Each driven wheel of a 64 kg indoor robot hangs on a carrier that slides down two upright rods under spring force. When the robot is lifted, something must end that travel softly.

- Rod: 12 mm, ground, standing on a flat steel plate. Heights are from the plate's top.
- Carrier's underside round the rod: a machined face 24.5 mm across with a 13.5 mm hole in it, 17 mm up on a level floor.
- Travel allowed from there: 13 mm down.
- Round that face the carrier's casting hangs 2 mm lower, and must not strike the plate.
- Load at the end of travel: about 70 N a rod, from spring and wheel, and a knock when the robot is picked up.
- It must stay at the rod's foot unaided.
- Needed: 8,000 a year.

The carrier starts 17 mm above the plate and may drop 13, so the stop is 17 - 13 = 4 mm high. It is a plain ring of natural rubber, which softens the knock.

Its outside is 18 mm. That fits within the 24.5 mm machined face, so the carrier lands there and not on its rough casting. The bearing ring between 18 and the carrier's 13.5 mm hole is 111 mm², and 70 N on it gives 0.6 MPa, a light load for rubber.

The bore is 11.5 mm on a 12 mm rod. This stretch of 4 % makes the ring grip, so it needs no glue or groove. With one constant section, it is simply cut to length from rubber tube.

CAD program (FreeCAD, mm):

```python
"""Droop stop."""

import FreeCAD as App
import Part
from FreeCAD import Vector

PLATE = 4
BASE_Z = 85
BASE_TOP = BASE_Z + PLATE
WHEEL_D = 165
ROD_D = 12
CARRIER_LOW = 23.5
DROOP = 13
STOP_D = 18
AXLE_Z = WHEEL_D / 2
STOP_BORE = ROD_D - 0.5
DROOP_L = AXLE_Z + CARRIER_LOW - DROOP - BASE_TOP

tube = Part.makeCylinder(STOP_D / 2, DROOP_L)
bore = Part.makeCylinder(STOP_BORE / 2, DROOP_L)

result = tube.cut(bore)
Part.show(result)
```
